This part raises and lowers both cutter motors of a robotic mower by 76 mm. Datum: the lift screw's axis, and the level of the part's underside.

- Motors: at x = ±66, 43 mm ahead, standing on top, shafts down. Body 50 mm, pilot 16 mm, three M3 screws on a 36 mm circle, O-ring 43 × 2. Each sheds about 6 W.
- A bellows cuff, 57 mm inside and 5 mm high, is tied round each motor's foot.
- Guide rods: at x = ±19, 13 mm behind. Flanged bushes, 10 mm outside; outer flange faces at 9 and 50 mm height.
- Nut: 15 mm body, flange seated at 42 mm, screws at x = ±11.5. It lifts with up to 50 N. When the knob is forced with 1 N m at either end of the travel, the nut pushes with 450 N and the bushes' outer flange faces meet fixed stops.
- At the bottom, fixed bosses rise up to 10 mm into the part around screw and rods.
- At the top, a fixed shelf comes down to 15.8 mm above the underside, and to 13 mm round its openings for the motors. Fixed bosses come lower: to 11.8 mm at x = 0, 48 and 78 mm ahead, each 7 mm across, and to 8.8 mm at x = ±123, 16 mm ahead, each 9 mm across. Over screw and rods the shelf has a pocket, 50 mm above the underside at its roof. This reaches from 19 mm ahead, where it is ±21 mm wide, to 21 mm behind, where it is ±28 mm wide.
- Blades reach x = ±130. Above the third of ten height settings, colliding shell lugs 61 mm ahead must be stopped at x = ±136, with 63 N; lower down they pass overhead.

Wet clippings fall on it. 20,000 a year.

Two warm motors on a plate that must keep its guides parallel: that points to aluminium, and the volume to die casting in A380. The deck then serves as the heat sink.

The deck is 3.5 mm thick with a raised rim and two ribs. A hollow tower rises from it to seat the nut at 42 mm, with a notch beneath for the fixed bosses.

The rod sleeves join the tower and set the bushes as far apart as allowed, 33.5 mm between middles. The motors stand 43 mm ahead of the nut, so lifting with 50 N presses the bushes with 50 × 43 / 33.5 = 64 N. At a friction of 0.2 they would bind only beyond 84 mm.

Against an end stop, the nut's 450 N acts 13 mm ahead of the rods and presses the bushes with 450 × 13 / 33.5 = 175 N. Two share this, so each bears 87 N on 8 × 7.5 mm, or 1.5 MPa, which is little for a plastic bush. Each nut screw then pulls with 225 N, 5.3 mm from the tower's wall. On a strip 17 mm wide, the 3 mm roof is bent with 225 × 5.3 / (17 × 3² / 6) = 47 MPa; A380 yields at about 160 MPa.

The deck's ends reach to x = ±136. They stop a shell lug 6 mm before it could get to the blades.

A collar round each motor takes the bellows cuff. Five 12 mm holes let water and clippings fall through.

The bush seats are cored from both ends and reamed, and the nut's screw holes are drilled and tapped afterwards.

The part in build123d (millimetres):

```python
"""Carriage. The lift screw's axis stands at x = 0, y = -54, and the underside lies at z = 63; ahead is -y."""

import math
from functools import cache
from build123d import *

CUT = Mode.SUBTRACT
SIDES = (-1, 1)
SMALL_BOSS = 6.6
SHUT_OFF = 4  # the lean of faces on which the halves of a mould meet
FLANGED_BUSH_OD = 10  # housing bore
FLANGED_BUSH_T = 1  # flange thickness
BUMPER_SCREWS = [(s * x, y, z) for x, y, z in ((48, -182, 108), (151.5, -115, 97)) for s in SIDES]
SIDE_LUG_W = 9
FLOAT = 10
ROTOR_X = 66
ROTOR_Y = -97
DECK_Z = 63
DECK_T = 3.5
CUTTER_D = 50
CUTTER_PCD = 36
CUTTER_COLLAR_R = 28.5
DECK_TOP = DECK_Z + DECK_T
CUFF_H = 5
SIDE_STOP_X = BUMPER_SCREWS[-1][0] - SIDE_LUG_W / 2 - FLOAT - 1  # the carriage's ends meet the shell's lugs and keep a pushed corner of the shell off the blades
CARRIAGE = [(82, -131, 34), (SIDE_STOP_X, -118, 6), (SIDE_STOP_X, -88, 6), (116, -78, 6), (112, -52, 12), (40, -52, 6), (30, -64, 4)]
DRAINS, DRAIN_D = [(0, -100), *((s * x, y) for x, y in ((24, -116), (104, -96)) for s in SIDES)], 12
SCREW_Y = -54
ROD_X = 19
ROD_Y = -41
SLEEVE_Z, SLEEVE_L, SLEEVE_D, PLATFORM_Z, NUT_D, NUT_SCREW_X = 72, 41, 14.4, 105, 15, 11.5
SLEEVE_FOOT, SLEEVE_TOP = SLEEVE_Z + FLANGED_BUSH_T, SLEEVE_Z + SLEEVE_L - FLANGED_BUSH_T


def slope(degrees):
    return math.tan(math.radians(degrees))


def polar(r, degrees):
    return r * math.cos(math.radians(degrees)), r * math.sin(math.radians(degrees))


def both(half):
    """A half outline from front to rear, and its mirror image back again."""
    return [*half, *((-x, *rest) for x, *rest in half[::-1])]


def rect(width, length, r, x=0, y=0):
    return [(x + a * width / 2, y + b * length / 2, r) for a, b in ((1, -1), (1, 1), (-1, 1), (-1, -1))]


def bar(a, b, width, r=None):
    """The outline of a rib or lug from a to b, with round ends."""
    u = (Vector(*b) - Vector(*a)).normalized() * (width / 2)
    n = Vector(-u.Y, u.X)
    return [(p.X, p.Y, r or 0.45 * width) for p in (Vector(*a) - u - n, Vector(*b) + u - n, Vector(*b) + u + n, Vector(*a) - u + n)]


def outline(corners, grow=0, z=0):
    """A wire through corners x, y, radius, listed anticlockwise, moved outward by grow."""
    spots, arcs = [Vector(x, y, z) for x, y, _ in corners], []
    for i, p in enumerate(spots):
        u, v = (p - spots[i - 1]).normalized(), (spots[(i + 1) % len(spots)] - p).normalized()
        a, b, r = Vector(u.Y, -u.X), Vector(v.Y, -v.X), math.copysign(corners[i][2], u.cross(v).Z)
        centre = p - (a + b) * (r / (1 + a.dot(b)))
        arcs.append([centre + n * (r + grow) for n in (a, (a + b).normalized(), b)])
    return Wire([e for i, arc in enumerate(arcs) for e in (Edge.make_three_point_arc(*arc), Edge.make_line(arc[2], arcs[(i + 1) % len(arcs)][0]))])


def block(corners, z0, z1, grow=0, draft=1):
    """An outline at z0, drawn to z1; it narrows on the way by the draft."""
    return Solid.make_loft([outline(corners, grow, z0), outline(corners, grow - abs(z1 - z0) * slope(draft), z1)], ruled=True)


def peg(x, y, d, tip, root, draft=1):
    """A round boss or core pin along z; d is its size at the tip."""
    plane, r = Plane((x, y, tip), x_dir=(1, 0, 0), z_dir=(0, 0, root - tip)), d / 2
    return Solid.make_cone(r, r + abs(root - tip) * slope(draft), abs(root - tip), plane) if draft else Solid.make_cylinder(r, abs(root - tip), plane)


def hole(x, y, d, z0, z1):
    return peg(x, y, d, z0, z1, 0)


def turned(*profile):
    """A profile of radius, z revolved about z."""
    return Solid.revolve(Face(Wire.make_polygon([(r, 0, z) for r, z in profile])), 360, Axis.Z)


def ring_groove(bore, cord):
    """For an O-ring between flat faces: squeezes it by a quarter."""
    inner, outer, deep = bore / 2 - 0.1, bore / 2 + 1.3 * cord, 0.75 * cord
    return turned((inner, 0), (outer, 0), (outer - 0.1, deep), (inner + 0.1, deep))


def cutter_screws(side):
    return [(side * ROTOR_X + x, ROTOR_Y + y) for x, y in (polar(CUTTER_PCD / 2, a) for a in (90, 210, 330))]


def tower(inset):
    return block(rect(41, 32, 6, 0, SCREW_Y - 1), DECK_Z, PLATFORM_Z - inset, -inset)


def tower_notch():
    """Room for the fixed bosses, and the plate that carries them, under the tower and its sleeves."""
    return block(both([(21, SCREW_Y - 9, 1), (29, ROD_Y - 8, 4), (29, ROD_Y + 12, 4)]), SLEEVE_FOOT, DECK_Z - 1, draft=-SHUT_OFF)


def sleeve_core(side):
    """Cored from both ends."""
    return Pos(side * ROD_X, ROD_Y) * turned((0, SLEEVE_FOOT), (4.75, SLEEVE_FOOT), (4.2, SLEEVE_Z + SLEEVE_L / 2), (4.75, SLEEVE_TOP), (0, SLEEVE_TOP))


@cache
def carriage_casting():
    """Carries both cutter motors and is their heat sink."""
    with BuildPart() as p:
        add(block(both(CARRIAGE), DECK_Z, DECK_TOP + 6, draft=2))
        add(block(both(CARRIAGE), DECK_TOP + 6, DECK_TOP, -2.6, 3), mode=CUT)
        for s in SIDES:  # a collar for each bellows
            add(Pos(s * ROTOR_X, ROTOR_Y) * turned((CUTTER_D / 2 + 0.4, DECK_Z + 1), (CUTTER_COLLAR_R + 0.1, DECK_Z + 1), (CUTTER_COLLAR_R - 0.1, DECK_TOP + CUFF_H), (CUTTER_D / 2 + 0.9, DECK_TOP + CUFF_H)))
        add([tower(0)] + [block(bar((s * 10, ROTOR_Y - 31), (s * 10, SCREW_Y - 16), 3), DECK_Z + 1, DECK_TOP + 11, draft=1.5) for s in SIDES])
        add(tower(3), mode=CUT)
        add(tower_notch(), mode=CUT)
        add([peg(s * ROD_X, ROD_Y, SLEEVE_D, SLEEVE_TOP, SLEEVE_FOOT, 0.8) for s in SIDES] + [peg(s * NUT_SCREW_X, SCREW_Y, SMALL_BOSS - 0.4, PLATFORM_Z - 8, PLATFORM_Z - 1, 2) for s in SIDES])
        add([peg(s * ROD_X, ROD_Y, SLEEVE_D + 1.3, SLEEVE_FOOT, PLATFORM_Z - 2, 1.5) & tower(2) for s in SIDES])
        add([sleeve_core(s) for s in SIDES] + [peg(0, SCREW_Y, NUT_D + 0.2, PLATFORM_Z, PLATFORM_Z - 4, 2)] + [peg(s * ROTOR_X, ROTOR_Y, 16.1, DECK_TOP, DECK_Z, 2) for s in SIDES]
            + [peg(x, y, 3.3, DECK_TOP, DECK_Z, 2) for s in SIDES for x, y in cutter_screws(s)] + [Pos(s * ROTOR_X, ROTOR_Y, DECK_TOP) * Rot(180, 0, 0) * ring_groove(43, 2) for s in SIDES], mode=CUT)
        add([peg(x, y, DRAIN_D, DECK_Z, DECK_TOP, 2) for x, y in DRAINS], mode=CUT)  # water and clippings fall through
    return p.part


with BuildPart() as p:
    add(carriage_casting())
    add([hole(s * ROD_X, ROD_Y, FLANGED_BUSH_OD, SLEEVE_FOOT, SLEEVE_TOP) for s in SIDES] + [hole(s * NUT_SCREW_X, SCREW_Y, 3, PLATFORM_Z - 8, PLATFORM_Z) for s in SIDES], mode=CUT)

result = p.part
```
